One shaft drives all six legs of a small walking robot. Design it for 1,000 a year.

Positions are along the axis from the frame's middle, rearward positive.

- Bearings: 1.4 mm holes in two 1 mm plates, outer faces at ±14.
- Rods: three pairs, each 1 mm thick with 1.4 mm holes, at 3 mm throw: -20.6 to -18.4, 2.9 to 5.1, and 18.4 to 20.6. The middle pair stands opposite the others.
- Soft collars, 1 mm long: inboard of the front rods, on both sides of the middle and rear rods, and on the inner side of each plate.
- Drive: a disc from 22 to 25 with a 1.3 mm slot at 3 mm radius.

Plates and rods are closed pieces and go on from the rear, while a vice holds the front end. The front rods need a stop there. Torque reaches 29 mN·m; a held leg puts up to 17 N on a rod. It turns at 50 rpm, dry.

Closed rods on three throws rule out a shaft with solid webs, unless it is built up from pieces. A single bent wire lets everything thread over it.

The wire is 1.2 mm spring steel. With 17 N on the foremost rod, 6.6 mm from the middle of its plate, bending is 112 N·mm and about 660 MPa, so it must be hardened. It is bent soft first, because a 1.5 mm centreline radius stretches the outer fibre by 40%, then hardened, tempered and blackened.

The webs slope at 70°. A 1 mm sheet needs about 1.35 mm to pass their bends, inside the 1.4 mm holes. The straight lengths are 3.3 mm on the front pin and 4.3 mm on the middle one, just enough for rods and collars.

The rear pin simply runs on to 24.8 and enters the drive slot. At the front a square return with tighter 1.2 mm bends stops the rods, and 3.8 mm of straight wire on the axis gives the vice its grip. Both ends are chamfered.

The model, in OpenSCAD:

```openscad
// Crankshaft.

$fn = 96;

T = 1;  // PVC sheet
WIRE = 1.2;  // crankshaft and pivot pins
PLAY = 0.1;  // general clearance between pieces
THROW = 3;
MIDDLE_Y = 4;  // the middle throw lies toward the motor, so that its two feet stand under the centre of gravity
FRAME_HALF = 14;  // middle to a plate's outer face
ROD_GAP = 0.2;  // between the two rods on a crank pin
INNER_ROD = 4.4;
COLLAR_L = 1;  // length of each soft collar, beside the rods and inside the plates
WIRE_CHAMFER = 0.3;
WEB_ANGLE = 70;  // slanted, so that rods and plates thread over it
WEB_R = 1.5;
NOSE_R = 1.2;  // the square return at the front, which keeps the rods on
NOSE_L = 5;
JOURNAL = 0.1;  // straight wire beyond a plate's outer face
DOG_T = 3;
BRACKET_OFF = 12;  // from the rear plate
SHAFT_L = 5;
BRACKET_Y = FRAME_HALF + BRACKET_OFF;
GEARBOX_Y = BRACKET_Y + T;
OUTER_ROD = INNER_ROD + T + ROD_GAP;
WEB_FLAT = (THROW - 2 * WEB_R * (1 - cos(WEB_ANGLE))) / sin(WEB_ANGLE);
WEB_RUN = 2 * WEB_R * sin(WEB_ANGLE) + WEB_FLAT * cos(WEB_ANGLE);
PIN_END = FRAME_HALF + OUTER_ROD + T;  // outer face of the outer rods
DOG_Y = GEARBOX_Y - SHAFT_L + DOG_T;  // its face toward the gearbox
CRANK_END = DOG_Y - 2 * PLAY;
COLLAR_OFF = (PLAY + COLLAR_L) / 2;  // from the face of a rod or plate to a collar's middle
MIDDLE_RODS = ROD_GAP / 2 + T;  // from their middle to either outer face

// Corners of the crankshaft's centre line from its nose to the drive dog, [along, toward the outer pins].
function crank_path() =
    let (
        lead = WEB_R * tan(WEB_ANGLE / 2),
        run = WEB_RUN - 2 * lead,
        nose = -PIN_END - NOSE_R,
        inner = FRAME_HALF + JOURNAL + lead,
        middle = MIDDLE_RODS + COLLAR_OFF + COLLAR_L / 2 + lead
    )
    [
        [nose - NOSE_L, 0], [nose, 0], [nose, THROW], [-inner - run, THROW], [-inner, 0],
        [MIDDLE_Y - middle - run, 0], [MIDDLE_Y - middle, -THROW],
        [MIDDLE_Y + middle, -THROW], [MIDDLE_Y + middle + run, 0],
        [inner, 0], [inner + run, THROW], [CRANK_END, THROW]
    ];

function heading(a, b) = atan2(b[1] - a[1], b[0] - a[0]);

// Sections of the wire round the bend at corner b, each [x, y, heading, wire radius].
function bend(a, b, c, r, steps) =
    let (
        from = heading(a, b),
        turn = heading(b, c) - from,
        side = sign(turn),
        start = b - r * tan(abs(turn) / 2) * [cos(from), sin(from)],
        centre = start + side * r * [-sin(from), cos(from)]
    )
    [
        for (i = [0:steps])
            let (h = from + turn * i / steps, p = centre + side * r * [sin(h), -cos(h)])
            [p[0], p[1], h, WIRE / 2]
    ];

// Skin through a list of round sections.
module wire(sections) {
    n = $fn;
    last = len(sections) - 1;
    points = [
        for (s = sections, k = [0:n - 1])
            let (t = 360 * k / n, q = s[3] * cos(t))
            [s[0] - q * sin(s[2]), s[1] + q * cos(s[2]), s[3] * sin(t)]
    ];
    faces = concat(
        [[for (k = [0:n - 1]) k]],
        [for (i = [0:last - 1], k = [0:n - 1])
            [i * n + k, (i + 1) * n + k, (i + 1) * n + (k + 1) % n]],
        [for (i = [0:last - 1], k = [0:n - 1])
            [i * n + k, (i + 1) * n + (k + 1) % n, i * n + (k + 1) % n]],
        [[for (k = [n - 1:-1:0]) last * n + k]]
    );
    polyhedron(points, faces, convexity = 10);
}

corners = crank_path();
nose_end = corners[0];
dog_end = corners[len(corners) - 1];

wire(concat(
    // chamfered nose end
    [
        [nose_end[0], nose_end[1], 0, WIRE / 2 - WIRE_CHAMFER],
        [nose_end[0] + WIRE_CHAMFER, nose_end[1], 0, WIRE / 2]
    ],
    [
        for (i = [1:len(corners) - 2])
            each bend(corners[i - 1], corners[i], corners[i + 1], i <= 2 ? NOSE_R : WEB_R, $fn / 4)
    ],
    // chamfered dog end
    [
        [dog_end[0] - WIRE_CHAMFER, dog_end[1], 0, WIRE / 2],
        [dog_end[0], dog_end[1], 0, WIRE / 2 - WIRE_CHAMFER]
    ]
));
```
